One of two claws in a small gripper. A servo's link moves this one, and it must move its partner by the same angle the other way. Datum: this claw's pivot, x toward the partner, y up.

- Pivot: M4 bolt. The partner's pivot is at x = 15.5.
- The partner's teeth: module 1.25, 12 on the full circle, 20° pressure angle, profile shift 0.2, with a gap on the line of centres when shut.
- Link: M3 pin, 21 mm from the pivot at 156° from x, pushing with up to 12 N.
- Opening: about 25°.
- The pair holds a level 10 mm rod, 33.5 mm below the pivots, up to 50 g. The partner's jaw has crests 30.5 and 36.5 mm below its pivot.
- Cutter: no hole narrower than 0.7 of the sheet's thickness.
- 300 a year.

Finger, gear and lever lie in one plane, so a single laser-cut piece of 5 mm acrylic does all three jobs.

Only five teeth are cut, since the claw turns about 25°. One stands on the line of centres, to fill the partner's gap. Fully open, the link pushes with 11.9 N at a true lever of 20.6 mm, which gives 0.245 N m, and half goes through the teeth: 0.123 / 0.00775 = 15.9 N. On a root 1.86 mm wide that bends a tooth with about 15 MPa, taken at its tip. In 3 mm sheet it would be 25 MPa, too near the limit for brittle acrylic with cut notches.

The finger is 38 mm long. Its jaw has four crests at 3 mm pitch, and the grooves between them receive the partner's crests. The two crests beside the middle groove hold the rod.

The link's 3.2 mm hole is under the 3.5 mm that can be cut in this sheet, so it is drilled.

The part in FreeCAD (millimetres):

```python
"""Driven claw."""

from math import acos, cos, degrees, pi, radians, sin, sqrt, tan

import FreeCAD as App
import Part
from FreeCAD import Vector

THICK = 5
M3_CLOSE = 3.2
M4_HOLE = 4.2
CLAW_PLAY = 0.2
CLAW_SPAN, CLAW_LENGTH, CLAW_W, CLAW_BOW, JAW_PITCH, JAW_DEPTH = 15.5, 38, 8, 1, 3, 1.2
MODULE, TEETH, SHIFT, BACKLASH, PRESSURE_ANGLE = 1.25, 12, 0.2, 0.1, 20
LEVER = 21
LEVER_ANGLE = 156


def polar(radius, angle):
    return Vector(radius * cos(radians(angle)), radius * sin(radians(angle)), 0)


def corners(solid, *places):
    """The solid's upright edges that stand at these places."""
    middles = [Vector(x, y, THICK / 2) for x, y in places]
    return [e for e in solid.Edges
            if abs(e.BoundBox.ZLength - THICK) < 0.01
            and any(e.CenterOfMass.distanceToPoint(middle) < 0.01 for middle in middles)]


def arc(start, middle, end):
    return Part.Arc(start, middle, end).toShape()


def plate(*outline):
    """A plate from z = 0 up, with the outline's edges in order."""
    return Part.Face(Part.Wire(list(outline))).extrude(Vector(0, 0, THICK))


LEVER_PIN = polar(LEVER, LEVER_ANGLE)


def claw_outline(first_tooth, crests):
    """Finger, serrated jaw and five involute teeth, about the pivot; +x points to the other claw. Crests are counted in half pitches from the tip."""
    pitch_r, slope = MODULE * TEETH / 2, radians(PRESSURE_ANGLE)
    base_r, root_r, tip_r = pitch_r * cos(slope), pitch_r - MODULE * (1.25 - SHIFT), pitch_r + MODULE * (0.92 + SHIFT)
    thickness = MODULE * (pi / 2 + 2 * SHIFT * tan(slope)) - BACKLASH

    def flank(radius, side):
        roll = acos(min(1, base_r / radius))
        return polar(radius, side * degrees(thickness / 2 / pitch_r + tan(slope) - slope - tan(roll) + roll))

    tooth = plate(
        Part.makePolygon([flank(base_r, 1), Vector(0, 0, 0), flank(base_r, -1)]),
        arc(*[flank(radius, -1) for radius in (base_r, CLAW_SPAN / 2, tip_r)]),
        Part.makeLine(flank(tip_r, -1), flank(tip_r, 1)),
        arc(*[flank(radius, 1) for radius in (tip_r, CLAW_SPAN / 2, base_r)]),
    )
    face, inner, outer = (CLAW_SPAN - CLAW_PLAY) / 2, CLAW_W / 2, -CLAW_W / 2
    jaw = [(face + (JAW_DEPTH if k in crests else -JAW_DEPTH) / 2, k * JAW_PITCH / 2 - CLAW_LENGTH) for k in range(7)]
    knuckle, tip = Vector(outer - CLAW_BOW, -23, 0), Vector(inner - CLAW_BOW, -CLAW_LENGTH, 0)
    chord = tip - knuckle
    sagitta = 20 - sqrt(20**2 - (chord.Length / 2) ** 2)
    back = (knuckle + tip) * 0.5 + Vector(chord.y, -chord.x, 0) * (sagitta / chord.Length)
    points = [*jaw, (inner - CLAW_BOW, jaw[-1][1]), (inner, 0), (outer, 0), (outer, -8)]
    finger = plate(
        Part.makePolygon([tip, *[Vector(x, y, 0) for x, y in points], knuckle]),
        arc(knuckle, back, tip),
    )
    finger = finger.makeFillet(1.5, corners(finger, (inner - CLAW_BOW, jaw[-1][1])))
    teeth = [tooth.rotated(Vector(0, 0, 0), Vector(0, 0, 1), first_tooth + k * 360 / TEETH) for k in range(5)]
    return Part.makeCylinder(root_r, THICK).multiFuse([finger, *teeth]).removeSplitter()


eye_r = 3.75
under, over = LEVER_PIN + polar(eye_r, 225), LEVER_PIN + polar(eye_r, 40)
root = Vector(-CLAW_W / 2, -8, 0)
lever = plate(
    arc(under, Vector(-13, -2, 0), root),
    Part.makePolygon([root, Vector(0, 0, 0), Vector(-3, 4.5, 0)]),
    arc(Vector(-3, 4.5, 0), Vector(-10, 4.5, 0), over),
    arc(over, LEVER_PIN + polar(eye_r, 135), under),
)
claw = claw_outline(-360 / TEETH, (0, 2, 4, 6)).fuse(lever).removeSplitter()
claw = claw.makeFillet(6, corners(claw, (-CLAW_W / 2, -8)))
claw = claw.cut(Part.makeCylinder(M4_HOLE / 2, THICK))
claw = claw.cut(Part.makeCylinder(M3_CLOSE / 2, THICK, LEVER_PIN))

result = claw
Part.show(result)
```
